This part joins a robot's forearm to its upper link. Datum: elbow axis y; forearm toward -x; positions (x, z), mm.

- Bearings 20 x 42 x 12, outer faces at y ±51; caps at ±54, four M4 on a 38.2 square.
- Upper link, 60 wide and 40 deep, turns between them, 47° to 117° from the forearm, and runs 101 past the axis. Keep y ±36 free. Its rubber pads, 50 x 40, stop the head: one at (-100, -27); one on the link, 76 past the axis, 30 off centre.
- Forearm tubes, 40 at z 0 and 25 at z 54, end at x -74.
- Cylinder pins' sleeves, flanges at y ±45: 18 at (140, 0), from below, 3.9 kN; 16 at (40, 125), from -x, 0.5 kN.
- Spring pin 12 at (92, 25), 0.7 kN.

The wrist hangs 6 kg at x -920. Paint mist. Six a year.

The head gathers four cross axes and two tube sockets and has to be light, because the arm lifts it. I sand cast it in aluminium A356 and bore the seats.

It is two cheeks 5 mm thick, 72 mm apart, tied by a back wall and a short roof, and open below and in front for the link and the cylinder. Metal is added only where loads enter: 67 mm bosses round the bearings, and a pad round each pin that brings the bore to 9 mm long. At the 18 mm sleeves that gives 3,900 / (2 x 18 x 9) = 12 MPa.

In front, the cheeks close into a solid nose 58 mm wide, which leaves 9 mm beside the larger tube. Its sockets are 56 mm deep and 0.1 mm over the tubes, for adhesive, with M6 cross screws as a back-up. The nose's underside meets one pad, and its 2° draft, 0.7 mm from the middle to the pad's edges, is taken up by the rubber; its back is sloped to lie flat on the other at full opening.

The model, in build123d:

```python
"""Elbow head."""

import math
from dataclasses import dataclass
from build123d import *

X = Vector(1, 0, 0)
Y = Vector(0, 1, 0)
UPRIGHT = (Align.CENTER, Align.CENTER, Align.MIN)
PITCH = {3: 0.5, 4: 0.7, 5: 0.8, 6: 1, 8: 1.25, 10: 1.5, 12: 1.75}  # ISO metric coarse
CLEAR = {3: 3.4, 4: 4.5, 5: 5.5, 6: 6.6, 8: 9, 10: 11, 12: 13.5}
LEAD_IN = 0.5
LEAN = 12
SLOPE = 45
SPRING_PIN = (92, 25)
UPPER_D = 40
HEAD_IN, HEAD_OUT, HEAD_BOSS, HEAD_PAD = 36, 41, 54, 45
TAIL = 140
PITCH_ANCHOR = (40, 125)
TAIL_SLEEVE = 18
ANCHOR_SLEEVE = 16
ELBOW_RANGE, HEAD_UNDER = (-10, 60), -27
BUFFER = (50, 40, 10)
HORN_BUFFER_AT = 76
HEAD_FRONT, HEAD_BLOCK, SOCKET_DEPTH = -130, -64, 56
NOSE_HALF, NOSE_FLARE = 29, (-86, -78)  # the head widens from its nose to its cheeks
FORE_D = 40
BRACE_D = 25
BRACE_Z = 54
SLIP = 0.1
FORE_BOLTS = (-116, -90)
BRACE_BOLT = -103
YOKE_W = 55


@dataclass(frozen=True)
class Pivot:
    """A shaft in two sealed ball bearings, with a head at one end and a nut at the other."""
    number: int
    d: float
    outside: float
    width: float
    ring: float
    nut: int
    pitch: float
    face: float  # from the middle to the face that carries the cap
    grip: float  # from head to nut
    flats: float  # of the head
    set_screw: tuple  # it keys the shaft to its link: thread, length
    set_at: float  # from the head

    @property
    def seat(self):
        return self.width + CAP_SPIGOT

    @property
    def cap_screws(self):
        s = (self.outside + 12) / 2 * math.sqrt(0.5)
        return [(a * s, b * s) for a in (-1, 1) for b in (-1, 1)]


CAP_SPIGOT = 3
ELBOW = Pivot(6004, 20, 42, 12, 27, 16, 1.5, HEAD_BOSS, 2 * (HEAD_BOSS - CAP_SPIGOT), 22, (8, 12), HEAD_BOSS - CAP_SPIGOT)
ELBOW_SEAT = ELBOW.outside - 0.02


def point(frame, x=0, y=0, z=0):
    return (frame * Pos(x, y, z)).position


def hole(places, into, d, depth, lead=0.0, mode=Mode.SUBTRACT):
    """Flat-bottomed holes from points of a face; lead chamfers their mouths."""
    with Locations(*[Plane(p, z_dir=into) for p in places]):
        Cylinder(d / 2, depth, align=UPRIGHT, mode=mode)
        if lead:
            Cone(d / 2 + lead, d / 2, lead, align=UPRIGHT, mode=mode)


def boss(places, along, d, height, draft=0.0):
    with Locations(*[Plane(p, z_dir=along) for p in places]):
        if draft:
            Cone(d / 2, d / 2 - height * math.tan(math.radians(draft)), height, align=UPRIGHT)
        else:
            Cylinder(d / 2, height, align=UPRIGHT)


def tap_drill(d, pitch):
    return round(d - pitch, 1)


def tapped(places, into, thread, depth, blind=True):
    """Tapped holes; a blind one is drilled two pitches deeper."""
    d, pitch = thread if isinstance(thread, tuple) else (thread, PITCH[thread])
    hole(places, into, d, depth)
    if blind:
        hole(places, into, tap_drill(d, pitch), depth + 2 * pitch)


def block(x, y, z, mode=Mode.ADD):
    """A box between two values of each coordinate."""
    with Locations((min(x), min(y), min(z))):
        Box(abs(x[1] - x[0]), abs(y[1] - y[0]), abs(z[1] - z[0]), align=Align.MIN, mode=mode)


def outline(plane, corners):
    """A sketch through corners (u, v) or (u, v, radius)."""
    with BuildSketch(plane) as sketch:
        turn = sum(a[0] * b[1] - a[1] * b[0] for a, b in zip(corners, [*corners[1:], corners[0]]))
        Polygon(*[c[:2] for c in (corners if turn > 0 else corners[::-1])], align=None)
        for u, v, radius in (c for c in corners if len(c) == 3 and c[2]):
            fillet(sketch.vertices().sort_by_distance((u, v, 0))[0], radius)
    return sketch.sketch


def level(z):
    return Plane.XY.offset(z)


def side_view(y):
    """u along x, v along z; it extrudes toward -y."""
    return Plane.XZ.offset(-y)


def bearing_seat(pivot, y, d, depth):
    """A seat from the face at y, with the tapped holes for its cap."""
    into = Y * -math.copysign(1, y)
    hole([(0, y, 0)], into, d, depth, LEAD_IN)
    hole([(0, -y, 0)], -into, pivot.outside - 5, 2 * abs(y))
    tapped([(x, y, z) for x, z in pivot.cap_screws], into, 4, 8)


HEAD_PINS = [(TAIL, 0, TAIL_SLEEVE), (*PITCH_ANCHOR, ANCHOR_SLEEVE), (*SPRING_PIN, 12)]


def head_outside():
    top = BRACE_Z + 19
    shape = [(HEAD_FRONT, HEAD_UNDER), (-50, HEAD_UNDER, 30), (-22, -43, 30), (30, -43, 60), (TAIL + 25, -24, 24), (TAIL + 25, 147, 62), (16, 147, 22), (-26, top, 30), (HEAD_FRONT, top)]
    with BuildPart() as head:
        for s in (-1, 1):
            extrude(outline(side_view(0), shape), s * HEAD_OUT, taper=2)
        for s in (-1, 1):
            extrude(outline(level(0), [(HEAD_FRONT, s * NOSE_HALF), (NOSE_FLARE[0], s * NOSE_HALF, 5), (NOSE_FLARE[1], s * HEAD_OUT, 10), (HEAD_BLOCK, s * HEAD_OUT), (HEAD_FRONT, s * HEAD_BOSS)]),
                    top, both=True, mode=Mode.SUBTRACT)
        flanks = [f for f in head.faces() if abs(f.normal_at().Y) > 0.3]
        fillet([e for f in flanks for e in f.edges() if e.center().X > HEAD_BLOCK or e.bounding_box().size.Z < top], 7)
        for s in (-1, 1):
            boss([(0, s * HEAD_IN, 0)], Y * s, ELBOW.outside + 25, HEAD_BOSS - HEAD_IN, 3)
            for x, z, d in HEAD_PINS:
                boss([(x, s * HEAD_IN, z)], Y * s, d + 12, HEAD_PAD - HEAD_IN, 3)
    return head.part


def head_hollow():
    """Between the cheeks: open below for the upper link and push rod, and in front for the pitch cylinder. The nose's back is sloped to meet the buffer on the upper tube's end."""
    back, opened = TAIL + 19, Rot(0, SLOPE - LEAN - ELBOW_RANGE[1], 0)
    high, low = (point(opened, -UPPER_D / 2 - BUFFER[2], 0, HORN_BUFFER_AT + s * (BUFFER[1] / 2 + 4)) for s in (1, -1))
    with BuildPart() as hollow:
        extrude(outline(side_view(HEAD_IN), [(HEAD_BLOCK, -16), (HEAD_BLOCK - 9, HEAD_UNDER - 1), (HEAD_BLOCK - 9, -80), (200, -80), (200, 34), (back, 34, 2), (back, 141, 56), (72, 141, 2), (72, 185),
                                             (high.X, 185), (high.X, high.Z), (low.X, low.Z, 4), (HEAD_BLOCK, 10, 6)]), 2 * HEAD_IN)
    return hollow.part


def cross_bolt_holes(places, into, half):
    """Across a tube's socket: clearance in the first wall, thread in the second."""
    hole([Vector(p) - into * half for p in places], into, CLEAR[6], half)
    tapped(places, into, 6, half, blind=False)


with BuildPart() as head:
    add(head_outside())
    add(head_hollow(), mode=Mode.SUBTRACT)
    for s in (-1, 1):
        bearing_seat(ELBOW, s * HEAD_BOSS, ELBOW_SEAT, HEAD_BOSS)
    for x, z, d in HEAD_PINS:
        hole([(x, -HEAD_PAD, z)], Y, d, 2 * HEAD_PAD)
    bolts = [(x, 0, 0) for x in FORE_BOLTS] + [(BRACE_BOLT, 0, BRACE_Z)]
    cross_bolt_holes(bolts, Y, HEAD_IN)
    hole([(x, -HEAD_OUT, z) for x, _, z in bolts], Y, 11, HEAD_OUT - YOKE_W / 2)
    hole([(HEAD_FRONT - 2, 0, 0)], X, FORE_D + SLIP, SOCKET_DEPTH + 2)
    hole([(HEAD_FRONT - 2, 0, BRACE_Z)], X, BRACE_D + SLIP, SOCKET_DEPTH + 2)
    block((HEAD_FRONT - 2, HEAD_FRONT + 2), (-50, 50), (-50, 100), Mode.SUBTRACT)
    for z, d in ((0, FORE_D), (BRACE_Z, BRACE_D)):
        hole([(HEAD_FRONT + 2, 0, z)], X, d + SLIP, 2, LEAD_IN)

result = head.part
```
